For looks only: the arm of our waiter robot is moulded into its red left side panel, and it should seem to have a shoulder joint when seen from across a room. Design a dark piece that fills the opening left for it.

The opening is 39 mm wide and 147 mm high, with corners of 18.5 mm at the top and 6.5 mm at the bottom. The panel is 3 mm ABS. Its outside is curved both ways: about 380 mm radius across, and leaning inwards by about 22 mm from the opening's lower end to its upper end.

There is no load except a passing knock, which must not push the piece inside. It is wiped daily. One per robot, 200 a year.

A separate dark piece gives a clean colour edge without masking the panel's paint. Its face has to follow a double curve, so I sinter it in PA12 and dye it black.

The visible part is 38 x 146 mm, 0.5 mm clear of the opening all round, and stands 0.5 mm proud. Two details suggest the joint: an oval cap of 32 x 40 mm near the top, 2 mm above the panel, and a 5 mm wide groove across the piece below it. Both are shallow enough to wipe.

A flange reaches 4 mm past the visible part behind the panel, nearly 3 mm thick, with 0.2 mm for glue. It gives a bonding face all round, and the glue there holds the piece against a knock.

The model, in CadQuery:

```python
"""Left shoulder insert, drawn in its place on the robot. The origin lies on the floor under the robot's middle; z points up, the robot faces -y, and its left is +x."""

import math
import cadquery as cq

WALL = 3  # formed ABS
BOND = 0.2  # elastic glue line
FLARE = 0.15  # slope of the sides of the block under the arm's crown, well clear of this piece
ARM = [(660, 200), (720, 213), (780, 218), (850, 215), (920, 207), (990, 195), (1060, 181)]  # z, x of the arm's crown
ARM_Y = -62
ARM_CROWN_R = 380
SHOULDER_INSERT = [(-90, 858, 6), (-52, 858, 6), (-52, 1004, 18), (-90, 1004, 18)]
SHOULDER_CAP = [(-87, 961, 15), (-55, 961, 15), (-55, 1001, 15), (-87, 1001, 15)]  # an oval that stands proud at the insert's top
INSERT_PROUD, CAP_PROUD, INSERT_GROOVE = 0.5, 2, (909, 914, 1)  # the groove across it: from z, to z, depth under the arm's crown


def eased(table, z):
    """The row of a table at height z, on curves that pass through its rows and never overshoot them."""
    k = min(max(sum(r[0] <= z for r in table) - 1, 0), len(table) - 2)
    rate = lambda j, i: (table[j + 1][i] - table[j][i]) / (table[j + 1][0] - table[j][0])

    def slope(j, i):
        p, q = rate(max(j - 1, 0), i), rate(min(j, len(table) - 2), i)
        return 2 * p * q / (p + q) if p * q > 0 else 0

    h = table[k + 1][0] - table[k][0]
    t = (z - table[k][0]) / h
    return [(1 + 2 * t) * (1 - t) ** 2 * table[k][i] + t * (1 - t) ** 2 * h * slope(k, i) + t * t * (3 - 2 * t) * table[k + 1][i] + t * t * (t - 1) * h * slope(k + 1, i) for i in range(1, len(table[0]))]


def spaced(a, b, count):
    return [a + (b - a) * k / (count - 1) for k in range(count)]


def sag(radius, reach):
    return radius - math.sqrt(radius**2 - reach**2)


def outline(corners, inset=0.0):
    """A block along x within upright corners (y, z, radius) that run anticlockwise from the lowest, moved in by inset."""
    (y0, z0, foot), (y1, z1, head) = corners[0], corners[2]
    return (
        cq.Workplane("YZ", origin=(170, 0, 0))
        .center((y0 + y1) / 2, (z0 + z1) / 2)
        .rect(y1 - y0 - 2 * inset, z1 - z0 - 2 * inset)
        .extrude(60)
        .edges("|X and <Z")
        .fillet(foot - inset)
        .edges("|X and >Z")
        .fillet(head - inset)
    )


def arm_crown(inset=0.0):
    """A solid lofted through level arcs, moved in by inset square to its skin, and closed by drafted sides and a flat back at x = 60."""
    levels = spaced(ARM[0][0], ARM[-1][0], 12)
    crests = [eased(ARM, z)[0] for z in levels]
    arcs = [[cq.Vector(x - sag(ARM_CROWN_R, y - ARM_Y), y, z) for y in (-250, -115, 20)] for x, z in zip(crests, levels)]
    inward = cq.Vector(-1, 0, 0)
    wires = []
    for k, row in enumerate(arcs):
        centre = cq.Vector(crests[k] - ARM_CROWN_R, ARM_Y, levels[k])
        radial = [(p - centre).normalized() for p in row]
        rise = [b - a for a, b in zip(arcs[max(k - 1, 0)], arcs[min(k + 1, len(arcs) - 1)])]
        lean = [math.atan2(-d.dot(r), d.z) for d, r in zip(rise, radial)]
        drop = inset * math.sin(lean[1])
        a, m, b = [p - r * ((inset - drop * math.sin(t)) / math.cos(t)) - cq.Vector(0, 0, drop) for p, r, t in zip(row, radial, lean)]
        c, d = [p + (inward + (p - q).normalized() * FLARE) * (p.x - 60) for p, q in ((b, a), (a, b))]
        wires.append(cq.Wire.assembleEdges([cq.Edge.makeThreePointArc(a, m, b), cq.Edge.makeLine(b, c), cq.Edge.makeLine(c, d), cq.Edge.makeLine(d, a)]))
    return cq.Workplane(obj=cq.Solid.makeLoft(wires))


def make_left_shoulder_insert():
    body = arm_crown(-INSERT_PROUD).intersect(outline(SHOULDER_INSERT))
    cap = arm_crown(-CAP_PROUD).intersect(outline(SHOULDER_CAP))
    low, high, depth = INSERT_GROOVE
    groove = cq.Workplane(origin=(170, -110, low)).box(60, 80, high - low, centered=False).cut(arm_crown(depth))
    flange = arm_crown(WALL + BOND).intersect(outline(SHOULDER_INSERT, -4))
    return body.union(cap).cut(groove).union(flange).cut(arm_crown(WALL + 3))


result = make_left_shoulder_insert()
```
